Floor of a small sensor head that a micro servo turns from side to side. Origin on the turning axis at the floor's underside, front toward -y, mm.

- The servo's case ends 0.9 below the underside. Only its raised part, within 8.8 of the axis, stands so high; the rest lies 4.9 below.
- Its horn has a hub of 7 diameter, which must pass down to the servo. The arms lie on top along x, 32 across, with 1.2 holes at x = ±11.5.
- Front panel: 3 thick, 52 wide, front at y = -11. Its lower edge has five notches 5.0 wide and 3 high, at 9.45 pitch about the middle.
- Two side panels: 3 thick, outer faces at x = ±26. Each has notches 4.6 wide and 3 high, centred at y = -5.8 and 2.8.
- The panels need not come off again.
- Torque up to 0.245 N m when the servo stalls; the whole head weighs 20 g.
- 1,000 a year, for classrooms.

The notches in the neighbours are 3 mm high, so 3 mm plywood fills them flush and takes wood glue. It is laser-cut.

Five fingers at the front and two tabs on each side fill the notches with about 0.3 mm of play. They set the panels square while the glue dries.

The horn's hub drops through a 7.3 mm hole. The floor ends 5 mm behind the axis, which would leave only 1.35 mm of wood there, so a round lobe of 6 mm radius brings it to 2.35 mm.

Two tapping screws come up from below at x = ±11.5. They pass freely through the wood and bite in the horn, so they clamp the floor against its arms. Their heads, 3.2 mm across and 1.4 mm high, come no nearer the axis than 9.9 mm, so they pass 1.1 mm outside the raised part of the servo's case. At stall each takes 245 N mm / 23 mm = 11 N sideways, little for a screw in 3 mm plywood.

CAD program (CadQuery, mm):

```python
"""Head base. The origin lies on the pan axis."""

import cadquery as cq

ply = 3
pan_y = -78
horn_hub_d = 7
horn_screw_x = 11.5
horn_screw_clear = 1.8
head_width = 52
head_depth = 16
face_y = -89
base_fingers = 5
finger_play = 0.3
hub_lobe_r = 6  # round the horn's hub
sides = (-1, 1)


def fingers(width, count):
    """From and to of the fingers of a box joint that begins and ends with a gap."""
    step = width / (2 * count + 1)
    return [(-width / 2 + (2 * k + 1) * step, -width / 2 + (2 * k + 2) * step) for k in range(count)]


front, third = face_y - pan_y, (head_depth - ply) / 3
base = (
    cq.Workplane("XY")
    .moveTo(0, front + (ply + head_depth) / 2)
    .rect(head_width - 2 * ply, head_depth - ply)
    .extrude(ply)
    .pushPoints([(0, front + ply + third / 2), (0, front + head_depth - third / 2)])
    .rect(head_width, third)
    .extrude(ply)
)
for start, end in fingers(head_width, base_fingers):
    base = base.moveTo((start + end) / 2, front + ply / 2).rect(end - start, ply).extrude(ply)

base = (
    base.moveTo(0, 0)
    .circle(hub_lobe_r)
    .extrude(ply)
    .faces(">Z")
    .workplane(origin=(0, 0, 0))
    .hole(horn_hub_d + finger_play)
    .faces(">Z")
    .workplane(origin=(0, 0, 0))
    .pushPoints([(s * horn_screw_x, 0) for s in sides])  # the screws clamp the wood and bite in the horn
    .hole(horn_screw_clear)
)

result = base
```
